This housing encloses a motor's holding brake and carries its encoder, which weighs about 0.3 kg. Datum: front face and axis, z rearward, y up, x right seen from the front.

- Front neighbour: spigot 88.97 mm, 4 mm long, with a 1.5 mm O-ring; M4 tapped holes at (±43, ±27); 3 mm dowel at (16.5, −46), standing out 3 mm. Four screw heads, 7 mm across and 4 mm high, stand on its face at (±28.5, ±44).
- Brake inside: 83 mm across to z 24 and 82 mm behind that, reaching z 34.1.
- Encoder: face at z 39; spigot 73.97 mm, 4 mm long, with a 1.5 mm O-ring. M4 screws at (−35.3, 28.6) and every 90° from there enter 7 mm; 3 mm dowel at (−22, −38.5), entering 5 mm.
- Outside within 100 mm square.
- IP65, indoors, 0 to 40 °C.
- Quantity: 6,000 a year.

A hollow housing with many screw positions suits die casting, and 6,000 a year pays for the die. A380 fills its walls well. The outside has 1° of draft.

The cavity tapers from 88 mm to about 86 mm, so the 83 mm brake clears it without boring the full depth. The pads for the encoder's screws and dowel stand further in, but only behind z 26, where the brake is 82 mm across and clears them by 0.7 mm. Turning is kept to the 89 mm front register, the 74 mm encoder register and the end faces.

The encoder's M4 threads are 8.5 mm deep and blind, inside local pads, so they do not open a path for water. Four long M4 screws sit in notches 6 mm deep at the rear and clamp 33 mm of casting. At the front, notches 5.5 mm deep clear the neighbour's 4 mm screw heads. Cored pockets 6 mm wide thin the heavy corners, which would otherwise cool last and turn porous.

CAD program (CadQuery, mm):

```python
"""Brake cover. Here z points forward, against the brief's z, so the part runs from z = 0 to -39."""

import math

import cadquery as cq

SIZE = 100
ARM = 32  # half width of the flats between the corner reliefs
CROWN_R, RELIEF_R, EDGE_R = 133, 10, 0.8
TIE = (28.5, 44)  # bracket screws, at the top and the bottom
DOWEL_AT, DOWEL_D, DOWEL_L = (16.5, -46), 3, 8  # clocks each housing joint
BASE_DOWEL_AT, LONG_DOWEL_L = (-22, -38.5), 10  # brings the encoder back to where it was phased
SPIGOT_D = 89
SPIGOT_L = 4
CHAMFER = 0.5
STOCK = 0.5
DRAFT, CORE_DRAFT = 1, 2.5
PITCH = {2.5: 0.45, 3: 0.5, 4: 0.7, 5: 0.8}
CLEAR = {2.5: 2.9, 3: 3.4, 4: 4.5, 5: 5.5}
COVER_L, COVER_HIGH, COVER_WIDE, COVER_END = 39, 49, 49.7, 4
COVER_SCREW, COVER_NOTCH = (43, 27), 6
TIE_NOTCH, NOTCH_R = 5.5, 4.5
CORNER_CORE, CORNER_CORE_W = ((22.5, 44.2), (26.5, 43.2)), 6  # ends of the pockets in the thick corners
ENCODER_SPIGOT_D = 74
BASE_SCREW = (-35.3, 28.6)
BASE_TAP = 8.5


def mirrored(x, y):
    return [(x, y), (-x, y), (-x, -y), (x, -y)]


def pinwheel(x, y):
    return [(x, y), (-y, x), (-x, -y), (y, -x)]


TIES, COVER_SCREWS = mirrored(*TIE), mirrored(*COVER_SCREW)
BASE_SCREWS = pinwheel(*BASE_SCREW)


def level(z):
    return cq.Workplane("XY", origin=(0, 0, z))


def mouth(diameter, z, way):
    """The chamfered mouth of a bore that runs from z along way."""
    return [(diameter / 2 + CHAMFER, z), (diameter / 2, z + way * CHAMFER)]


def outline(high, wide, arm=ARM):
    """The motor's cross: flat top and bottom, crowned sides, and reliefs for the mounting bolts."""
    side = wide - CROWN_R + math.sqrt(CROWN_R**2 - arm**2)
    cross = (
        cq.Workplane("XY")
        .moveTo(side, -arm)
        .threePointArc((wide, 0), (side, arm))
        .lineTo(arm, arm)
        .lineTo(arm, high)
        .lineTo(-arm, high)
        .lineTo(-arm, arm)
        .lineTo(-side, arm)
        .threePointArc((-wide, 0), (-side, -arm))
        .lineTo(-arm, -arm)
        .lineTo(-arm, -high)
        .lineTo(arm, -high)
        .lineTo(arm, -arm)
        .close()
        .val()
    )

    def inner(v):
        return abs(abs(v.X) - arm) + abs(abs(v.Y) - arm) < 0.01

    cross = cross.fillet2D(EDGE_R + 0.4, [v for v in cross.Vertices() if not inner(v)])
    cross = cross.fillet2D(RELIEF_R, [v for v in cross.Vertices() if inner(v)])
    return cq.Workplane("XY").add(cross).toPending()


def discs(diameter, points, z0, z1, draft):
    """Round prisms that are as drawn at z0 and narrow toward z1."""
    return level(z0).pushPoints(points).circle(diameter / 2).extrude(z1 - z0, taper=draft)


COVER_FRONT_CUT = [
    (ENCODER_SPIGOT_D / 2, COVER_END + 1 - COVER_L),
    (SPIGOT_D / 2 - 3, COVER_END + 1 - COVER_L),
    (SPIGOT_D / 2 - 3, -SPIGOT_L - 0.5),
    (SPIGOT_D / 2, -SPIGOT_L - 0.5),
    *mouth(SPIGOT_D, 0, -1)[::-1],
    (SIZE, 0),
]
COVER_BACK_CUT = [(SIZE, -COVER_L), *mouth(ENCODER_SPIGOT_D, -COVER_L, 1)]
SCREW_PAD_D, SCREW_PAD_END = 7.6, 12.5 - COVER_L  # wall round the base screws
DOWEL_PAD_D, DOWEL_PAD_END = 5.4, 8.5 - COVER_L
COVER_PINS_MEET = (STOCK + COVER_NOTCH - COVER_L) / 2


def notches(points, radius, z):
    """Corner notches that leave room round screw heads."""
    centres = [(x + 10 * x / abs(x), y + 10 * y / abs(y)) for x, y in points]
    return level(z).pushPoints(centres).rect(20, 20).offset2D(radius)


def corner_cores(z0, z1, width=CORNER_CORE_W):
    (xa, ya), (xb, yb) = CORNER_CORE
    length = math.hypot(xb - xa, yb - ya) + width
    angle = math.degrees(math.atan2(yb - ya, xb - xa))
    return (
        level(z0)
        .pushPoints([((xa + xb) / 2, (ya + yb) / 2)])
        .slot2D(length, width, angle)
        .extrude(z1 - z0, taper=1.5)
        .faces("<Z")
        .edges()
        .fillet(1)
        .mirror("YZ", union=True)
        .mirror("XZ", union=True)
    )


def cast_brake_cover():
    back = -COVER_L - STOCK
    floor = COVER_END - COVER_L
    casting = outline(COVER_HIGH, COVER_WIDE).extrude(back - STOCK, taper=DRAFT).translate((0, 0, STOCK))
    cup = discs(SPIGOT_D - 2 * STOCK, [(0, 0)], STOCK, floor, 1.7).faces("<Z").edges().fillet(0.8)
    casting = (
        casting.cut(cup)
        .union(discs(SCREW_PAD_D, BASE_SCREWS, floor - 0.5, SCREW_PAD_END, 1.7))
        .union(discs(DOWEL_PAD_D, [BASE_DOWEL_AT], floor - 0.5, DOWEL_PAD_END, 1.7))
        .cut(discs(3, BASE_SCREWS, back, BASE_TAP - COVER_L, CORE_DRAFT))
    )
    for z in (STOCK, COVER_NOTCH - COVER_L):
        casting = casting.cut(discs(CLEAR[4] - 0.2, COVER_SCREWS, z, COVER_PINS_MEET, 2))
    return (
        casting.cut(corner_cores(STOCK, COVER_END + 3 - COVER_L))
        .cut(discs(ENCODER_SPIGOT_D - 2 * STOCK, [(0, 0)], floor, back, 3))
        .cut(notches(COVER_SCREWS, NOTCH_R - 0.2, back).extrude(COVER_NOTCH - COVER_L - back, taper=CORE_DRAFT))
    )


turned = (
    cq.Workplane("XZ")
    .polyline(COVER_FRONT_CUT + COVER_BACK_CUT)
    .close()
    .revolve(360, (0, 0, 0), (0, 1, 0))
)

cover = cast_brake_cover().intersect(turned).cut(notches(TIES, NOTCH_R, 0).extrude(-TIE_NOTCH))
cover = (
    cover.copyWorkplane(level(0))
    .pushPoints(COVER_SCREWS)
    .hole(CLEAR[4])
    .pushPoints([DOWEL_AT])
    .hole(DOWEL_D + 0.1, DOWEL_L / 2 + 1)
)
# blind tapped holes; the core hole runs three pitches deeper
cover = (
    cover.copyWorkplane(level(-COVER_L))
    .pushPoints(BASE_SCREWS)
    .circle(4 / 2)
    .cutBlind(BASE_TAP)
    .pushPoints(BASE_SCREWS)
    .circle((4 - PITCH[4]) / 2)
    .cutBlind(BASE_TAP + 3 * PITCH[4])
    .pushPoints([BASE_DOWEL_AT])
    .circle(DOWEL_D / 2)
    .cutBlind(LONG_DOWEL_L / 2)
)

result = cover
```
